- Lower body of a camera's eye-level prism finder. It joins camera, prism, cover and latches.
- Datum: centre line, front face, a plane 2.2 below the frame's lowest face (x, y, z in mm).
- Camera well: takes a 55 wide rim, y 2 to 59. A plate closes it at z 2.2; screws (±23; 8.2, 57). In front the rim steps forward to y 0.7, over x ±14.2 and at the plate's two hooks (x ±24, 5.4 wide).
- Camera top: skirt ends at z 3.8. Side notches 2.5 deep, y 18 to 41 with a ramp at the rear, up to z 8; front recess 60 wide, to y 0.7, up to z 6.1.
- View: 51 x 38 at the plate, centred on y 29.5; 46 wide at z 10.75.
- Prism: base at z 11 on a 0.25 mask; 49 wide from y 10, tapering from y 46 to 32 at y 74.5. Its clamp pulls up 85 N and rearward 77 N at (±30; 30.5, 38.5), z 16.
- Top cover: seam z 17, 72 wide, to y 57.7; screws from below (±32.3; 14.7, 44).
- Tail cover: meets the rear face, which leans 7.5° forward and passes y 57.7 at the seam.
- Contacts: through the front at x -27, -24.5, 27, z 11.8; their block sits at (±9, 3.7), z 9.6.
- Latches at y 52.5: 1 mm slides; buttons 7.6 x 7 from z 6. Bar the left button's stem (top z 13.2) until it drops.
- Carries 39 N. 10,000 a year.

The frame ties a hanging camera to a heavy prism and has openings on three sides. I mould it in polycarbonate with 1.5 mm walls. Three slides form the contact ports and the two button openings, which 10,000 a year can pay for.

The prism rests on shelves at z 10.75. The opening between them is 46.6 mm wide, so each side of the glass has 1.2 mm of support. Below the shelves the frame is cored out to nearly 52 mm, which lets the edges of the view through. Low rails locate the glass 0.1 mm from its sides.

Clamp bosses are 4 mm across, and ribs under the outer ends of the clamp's feet take the push of its heels. This lessens the prying but doesn't end it: the legs pull 4.5 mm inside the screws and the heels bear 3.2 mm outside, so each screw holds about 85 / 4 x 7.7 / 3.2 = 51 N. That puts 51 / 11 = 5 MPa in a boss. The strap lies on a face of the prism that slopes 42°, so it also pushes the feet rearward with 85 x tan 42° = 77 N, or 19 N for each boss. The foot holds the tops upright, so a boss 5.25 mm high takes 19 x 5.25 / 2 = 50 N·mm, which adds 7 MPa at its root. Polycarbonate bears about 14 MPa for years, so 12 leaves little to spare; a wall between the two bosses of each side would relieve them. Towers of 5.6 mm take the cover screws from below and hide their heads.

Slots of 1.3 mm guide the latch slides. The opening for the left button's stem ends at z 12.6, so the wall above blocks the stem by 0.6 mm until it is pushed down.

CAD program (CadQuery, mm):

```python
"""Base frame."""

from math import cos, radians, sin, tan
import cadquery as cq

HALF, WALL, DRAFT, BOSS_DRAFT = 36, 1.5, 0.5, 1
SKIRT_Z = 3.8
SEAM_Z = 17
REVEAL = 0.1
EDGE_R = 0.8
BACK_Y = 57.7
BACK_LEAN = 7.5
NOTCH_Y, NOTCH_RAMP, NOTCH_DEEP, NOTCH_STEP, NOTCH_Z = (18, 41), 7, 2, 0.5, 8
RECESS_HALF, RECESS_Y, RECESS_Z = 30, 0.7, 6.1
DECK_Z, SILL_Y, SILL_Z, BAY_Y = 10.75, 3.5, 7.6, 11.5
PLATE_Z, PLATE_T = 1.4, 0.8
RIM_Z = PLATE_Z + PLATE_T
RIM_HALF, RIM_Y, TONGUE_HALF = 27.5, 2, 14.2
HOOK_X = 24
HOOK_W = 5.4
FIELD_Y = 29.5
FIELD_L = 38
RIM_END = 59
WELL_HALF, WELL_END = RIM_HALF - WALL, FIELD_Y + FIELD_L / 2
PILOT = 1.35
CLEAR = 1.9
BOSS = 3.6
LONG_BOSS = 4
PLATE_SCREWS = [(s * 23, y) for y in (8.2, 57) for s in (-1, 1)]
COVER_SCREWS = [(s * 32.3, y) for y in (14.7, 44) for s in (-1, 1)]
BLOCK_SCREWS = [(-9, 3.7), (9, 3.7)]
STUB_Z = 15.5
TOWER_D = 5.6
PIN_X = (-27, -24.5, 27)
PIN_Z = 11.8
PORT_D = 3.5
BLOCK_H = 4.4
BLOCK_Z = PIN_Z - BLOCK_H / 2
LATCH_Y = 52.5
BUTTON_W = 7.6
BUTTON_Z = 6
BUTTON_H = 7
PLAY = 0.1
SLIDE_T = 1
HEEL_X = (14.5, 17)
SHANK_W = 4
SPRING_X = 4
BUTTON_TOP = BUTTON_Z + BUTTON_H
GATE_X = 24.8
GATE_LAP = 0.6
SLIDER_TOP = BUTTON_TOP + 2 * PLAY
MASK_Y = (16.5, 47)
LEDGE_X = 23.3
BASE_END = 74.5
PRISM_HALF, TAPER_Y, ROOF_HALF, RAIL_Y, RAIL_H = 24.5, 46, 16, (50.5, 56), 2.5
FOOT_X = 33.2
FOOT_Y = (27.5, 41.5)
CLAMP_Z = 16
CLAMP_SCREWS = [(s * 30, y) for s in (-1, 1) for y in (FOOT_Y[0] + 3, FOOT_Y[1] - 3)]


def span(plan, x0, x1, y0, y1, mode="a"):
    return plan.push([((x0 + x1) / 2, (y0 + y1) / 2)]).rect(abs(x1 - x0), abs(y1 - y0), mode=mode).reset()


def pair(plan, x0, x1, y0, y1, mode="a"):
    span(plan, x0, x1, y0, y1, mode)
    return span(plan, -x1, -x0, y0, y1, mode)


def discs(plan, places, d, mode="a"):
    return plan.push(places).circle(d / 2, mode=mode).reset()


def prism(plan, z0, z1, taper=0):
    """The plan drawn at z0 and extruded to z1, where it is narrower by the taper."""
    return cq.Workplane("XY", origin=(0, 0, z0)).placeSketch(plan.clean()).extrude(z1 - z0, taper=taper)


def flare(height, draft):
    """The growth of a drafted wall over a height."""
    return height * tan(radians(draft))


def back():
    """The leaning rear face of the wide front body; it faces the tail."""
    return cq.Plane((0, BACK_Y, SEAM_Z), (1, 0, 0), (0, cos(radians(BACK_LEAN)), sin(radians(BACK_LEAN))))


def notch_plan(plan, grow=0, mode="a"):
    """The two side notches, which end in a ramp at the rear."""
    (y0, y1), x = NOTCH_Y, HALF - grow
    ramp, deep = x - NOTCH_DEEP, x - NOTCH_DEEP - NOTCH_STEP
    for s in (-1, 1):
        points = [(HALF + 2, y0 - grow), (deep, y0 - grow), (deep, y1 - NOTCH_RAMP + grow), (ramp, y1 - NOTCH_RAMP + grow), (x, y1), (HALF + 2, y1)]
        corners = [(s * u, y) for u, y in points][::-s]
        plan.polygon(corners + corners[:1], mode=mode)
    return plan


def pin_ports():
    """The oval round the twin contacts and the round at the single one."""
    return (
        cq.Workplane("XZ", origin=(0, WALL + 0.3, PIN_Z))
        .moveTo((PIN_X[0] + PIN_X[1]) / 2, 0)
        .slot2D(PIN_X[1] - PIN_X[0] + PORT_D, PORT_D)
        .moveTo(PIN_X[2], 0)
        .circle(PORT_D / 2)
        .extrude(20)
    )


def button_ports():
    """The way of each button through the skirt, of its shank through the rim, and the pocket for the safety stem."""
    x, y = HALF - WALL - 0.3, BUTTON_W / 2 + PLAY
    skirt = prism(pair(cq.Sketch(), x, x + 20, LATCH_Y - y, LATCH_Y + y), BUTTON_Z, SLIDER_TOP)
    x, y = WELL_HALF - 0.3, SHANK_W / 2 + PLAY
    shank = prism(pair(cq.Sketch(), x, x + 20, LATCH_Y - y, LATCH_Y + y), BUTTON_Z, SLIDER_TOP - GATE_LAP)
    return skirt.union(shank)


def prism_side(y, gap=0):
    """A point beside the glass, where it narrows toward the tail."""
    return PRISM_HALF + gap - (y - TAPER_Y) * (PRISM_HALF - ROOF_HALF) / (BASE_END - TAPER_Y), y


inner, under, rear = HALF - WALL, DECK_Z - WALL, BACK_Y - 1.1
slot = (LATCH_Y - SLIDE_T / 2 - 1.5 * PLAY, LATCH_Y + SLIDE_T / 2 + 1.5 * PLAY)

grow = flare(SEAM_Z - SKIRT_Z, DRAFT)
frame = (
    cq.Workplane("XY", origin=(0, (RIM_END + 2) / 2, SEAM_Z))
    .rect(2 * HALF, RIM_END + 2)
    .workplane(offset=SKIRT_Z - SEAM_Z)
    .rect(2 * (HALF + grow), RIM_END + 2 + 2 * grow)
    .loft()
    .cut(cq.Workplane(back()).rect(4 * HALF, 4 * HALF).extrude(20))
    .edges()
    .filter(lambda e: SKIRT_Z + 1 < e.Center().z < SEAM_Z - 1)
    .fillet(EDGE_R)
    .faces(">Z")
    .edges()
    .chamfer(2 * REVEAL)
)

# Side notches, stepped front and rim
recess = span(cq.Sketch(), -RECESS_HALF, RECESS_HALF, -1, RECESS_Y)
pair(recess, TONGUE_HALF, HOOK_X - HOOK_W / 2, 0, RIM_Y)
rim = (
    prism(span(cq.Sketch(), -RIM_HALF, RIM_HALF, RIM_Y, RIM_END), SKIRT_Z, RIM_Z, BOSS_DRAFT)
    .union(prism(span(cq.Sketch(), -TONGUE_HALF, TONGUE_HALF, RECESS_Y, RIM_Y + 1), SKIRT_Z, RIM_Z, BOSS_DRAFT))
    .union(prism(pair(cq.Sketch(), HOOK_X - HOOK_W / 2, HOOK_X + HOOK_W / 2, RECESS_Y, RIM_Y + 1), SKIRT_Z, RIM_Z, BOSS_DRAFT))
)
frame = (
    frame.cut(prism(notch_plan(cq.Sketch()), SKIRT_Z, NOTCH_Z, DRAFT))
    .cut(prism(recess, SKIRT_Z, RECESS_Z, BOSS_DRAFT))
    .union(rim)
)

# From above: prism deck, contact bay, button bays and light well
frame = (
    frame.cut(prism(span(cq.Sketch(), -inner, inner, WALL, WELL_END + 1), SEAM_Z, DECK_Z, DRAFT))
    .cut(prism(span(cq.Sketch(), -GATE_X, GATE_X, BAY_Y, RIM_END + 2), SEAM_Z, DECK_Z, DRAFT))
    .cut(prism(pair(cq.Sketch(), RIM_HALF, inner, BAY_Y, rear), SEAM_Z, DECK_Z, DRAFT))
    .cut(prism(span(cq.Sketch(), 0.06 - inner, inner - 0.06, WALL + 0.06, BAY_Y), DECK_Z, SILL_Z, DRAFT))
    .cut(prism(pair(cq.Sketch(), RIM_HALF + 0.06, inner - 0.06, WELL_END, rear - 0.06), DECK_Z, BUTTON_Z, DRAFT))
    .cut(prism(span(cq.Sketch(), -WELL_HALF, WELL_HALF, SILL_Y, BAY_Y), DECK_Z, RIM_Z + WALL, DRAFT))
    .cut(prism(span(cq.Sketch(), -LEDGE_X, LEDGE_X, SILL_Y, WELL_END), DECK_Z, RIM_Z + WALL, DRAFT))
    .cut(prism(span(cq.Sketch(), 0.1 - WELL_HALF, WELL_HALF - 0.1, WELL_END - FIELD_L, WELL_END - 0.1), RIM_Z, RIM_Z + WALL))
)

# From below: coring, the latch gallery and the openings for the camera's catches
gallery = pair(cq.Sketch(), RIM_HALF, inner, BAY_Y + 1.2, WELL_END - WALL)
notch_plan(gallery, 1.2, "s")
catches = pair(cq.Sketch(), RIM_HALF, inner, RIM_Y, BAY_Y)
pair(catches, RIM_HALF, RIM_HALF + 4, LATCH_Y - SHANK_W / 2, LATCH_Y + SHANK_W / 2)
coring = span(cq.Sketch(), -WELL_HALF, WELL_HALF, WELL_END + WALL, rear + 0.4)
pair(coring, HEEL_X[1] + PLAY / 2, HEEL_X[1] + WALL, WELL_END, RIM_END, "s")
pair(coring, SPRING_X - WALL, SPRING_X - PLAY / 2, WELL_END, RIM_END, "s")
for s in (-1, 1):
    pair(coring, SPRING_X - 1, SPRING_X + 3, LATCH_Y + s * 1.65, LATCH_Y + s * 2.85, "s")
discs(coring, PLATE_SCREWS, BOSS, "s")
frame = (
    frame.cut(prism(pair(cq.Sketch(), LEDGE_X - 0.3, WELL_HALF - 0.1, BAY_Y - 0.3, WELL_END - 0.1), RIM_Z + WALL, under, DRAFT))
    .cut(prism(gallery, SKIRT_Z, under, DRAFT))
    .cut(prism(catches, SKIRT_Z, BUTTON_Z, BOSS_DRAFT))
    .cut(prism(coring, RIM_Z, under, DRAFT))
    .cut(prism(pair(cq.Sketch(), HEEL_X[1] - 1, RIM_HALF + 1, *slot), RIM_Z, BUTTON_Z, DRAFT))
)

# Bosses, ribs under the clamp's heels, rails beside and behind the prism, and screw holes
for places, d, z0, z1 in ((PLATE_SCREWS[:2], BOSS, RIM_Z + 1, SILL_Z + 0.8), (BLOCK_SCREWS, BOSS, RIM_Z + 1, BLOCK_Z),
                          (CLAMP_SCREWS, LONG_BOSS, DECK_Z, CLAMP_Z), (COVER_SCREWS, TOWER_D, DECK_Z, STUB_Z)):
    foot = d + 2 * flare(z1 - z0, BOSS_DRAFT)
    frame = frame.union(prism(discs(cq.Sketch(), places, foot), z0, z1, BOSS_DRAFT))

grow = flare(CLAMP_Z - DECK_Z, DRAFT)
ribs = cq.Sketch()
for x, y in CLAMP_SCREWS[2:]:
    pair(ribs, x - grow, FOOT_X + grow, y - 0.6 - grow, y + 0.6 + grow)
frame = frame.union(prism(ribs, DECK_Z, CLAMP_Z, DRAFT))

rails = (
    cq.Workplane("XY", origin=(0, 0, DECK_Z))
    .polyline([prism_side(RAIL_Y[0], PLAY), (GATE_X + 0.3, RAIL_Y[0]), (GATE_X + 0.3, RAIL_Y[1]), prism_side(RAIL_Y[1], PLAY)])
    .close()
    .extrude(RAIL_H)
    .mirror("YZ", union=True)
)
frame = frame.union(rails).union(
    prism(pair(cq.Sketch(), PRISM_HALF + PLAY, PRISM_HALF + WALL, BAY_Y + 0.5, MASK_Y[0] - 2 * PLAY), DECK_Z, DECK_Z + RAIL_H)
)

for places, z, d, depth in ((PLATE_SCREWS, RIM_Z, PILOT, 5), (BLOCK_SCREWS, BLOCK_Z, PILOT, -5),
                            (CLAMP_SCREWS, CLAMP_Z, PILOT, -6.1), (COVER_SCREWS, under, BOSS, STUB_Z - DECK_Z), (COVER_SCREWS, STUB_Z, CLEAR, -WALL)):
    frame = frame.cut(prism(discs(cq.Sketch(), places, d), z, z + depth, 0.6))

result = frame.cut(pin_ports()).cut(button_ports())
```
